A chamber door is held shut by hand with an M8 eye bolt that swings in beside it, and this part carries the bolt's pivot on the fixed door flange. The flange offers a flat 56 mm high and 20 mm deep, with two M5 threads 40 mm apart, 11 mm behind the sealing face; the pivot, an 8 mm pin 24 mm long, lies 16 mm out from the flat at the same depth. The bolt's eye is 9 mm thick and 18 mm across; it must swing 90° from pointing forward to pointing straight out, and rest there. The knob pulls it forward with up to 500 N; the part may not stand proud of the sealing face, and ten are needed a year.

This is a small bracket with a slot, a cross hole and a stop, ten times a year, so I mill it from 6061 and anodise it black.

Two cheeks, 9.2 mm apart, guide the 9 mm eye. Each is 7.4 mm thick, which makes the arm as wide as the pin is long, and the 7.98 mm hole grips the pin.

A 5 mm bridge joins the cheeks at their outer end. Its face lies 4 mm behind the pin's axis, so the 8 mm shank comes to rest on it after exactly 90°.

The knob's 500 N acts 16 mm from the flat and tips the part about its front edge, 9 mm from the screws: 500 × 16 / 9 = 0.9 kN, shared by two M5. The screws sit 20 mm from the middle, where their heads just clear the arm's fillets. At 18 mm deep, the part stays 2 mm behind the sealing face.

CAD program (build123d, mm):

```python
"""Latch clevis. The bolt swings between two cheeks until it lies on the bridge.

x runs out from the door's axis, with the flange's flat at 98; y runs up from the part's middle, z forward from the sealing face.
"""

from build123d import *

CUT = Mode.SUBTRACT
CLEAR = {3: 3.4, 4: 4.5, 5: 5.5, 6: 6.6, 8: 9}
DOOR_FLAT = 98
LATCH_X = 114
LATCH_BEHIND = 11
CLEVIS_SCREWS = (20, -11)


def prism(outline, start, end, mode=Mode.ADD, plane=Plane.XY, radius=0):
    """Extrudes an outline between two heights over a plane."""
    with BuildSketch(plane.offset(start)) as section:
        with BuildLine():
            Polyline(outline, close=True)
        make_face()
        if radius:
            fillet(section.vertices(), radius)
    extrude(section.sketch, end - start, dir=plane.z_dir, mode=mode)


def block(x0, x1, y0, y1, z0, z1, mode=Mode.ADD, radius=0, plane=Plane.XY):
    prism([(x0, y0), (x1, y0), (x1, y1), (x0, y1)], z0, z1, mode, plane, radius)


def rod(d, start, end, points=((0, 0),), plane=Plane.XY, mode=Mode.ADD):
    with BuildSketch(plane.offset(start)) as section:
        with Locations(*points):
            Circle(d / 2)
    extrude(section.sketch, end - start, mode=mode)


def drill(d, start, end, points=((0, 0),), plane=Plane.XY):
    rod(d, start, end, points, plane, CUT)


ALONG_Y, ALONG_X = Plane.ZX, Plane.YZ


def pair(screws):
    return [(-screws[0], screws[1]), screws]


PIN_FIT = 7.98
LATCH_SEAT = DOOR_FLAT + 8
CLEVIS_GAP, CLEVIS_BRIDGE = 9.2, -LATCH_BEHIND - 4

z, half = -LATCH_BEHIND, CLEVIS_GAP / 2
with BuildPart() as piece:
    prism([(DOOR_FLAT, -26), (LATCH_SEAT, -26), (LATCH_SEAT, -12), (LATCH_X + 16, -12), (LATCH_X + 16, 12), (LATCH_SEAT, 12), (LATCH_SEAT, 26), (DOOR_FLAT, 26)], z - 9, z + 9, radius=3)
    block(LATCH_X - 11, LATCH_X + 11, -half, half, z - 9, z + 9, CUT, 3)
    block(LATCH_X, LATCH_X + 16, -half, half, CLEVIS_BRIDGE, z + 9, CUT)
    drill(PIN_FIT, -12, 12, [(z, LATCH_X)], ALONG_Y)
    drill(CLEAR[5], DOOR_FLAT, LATCH_SEAT, pair(CLEVIS_SCREWS), ALONG_X)

result = piece.part
```
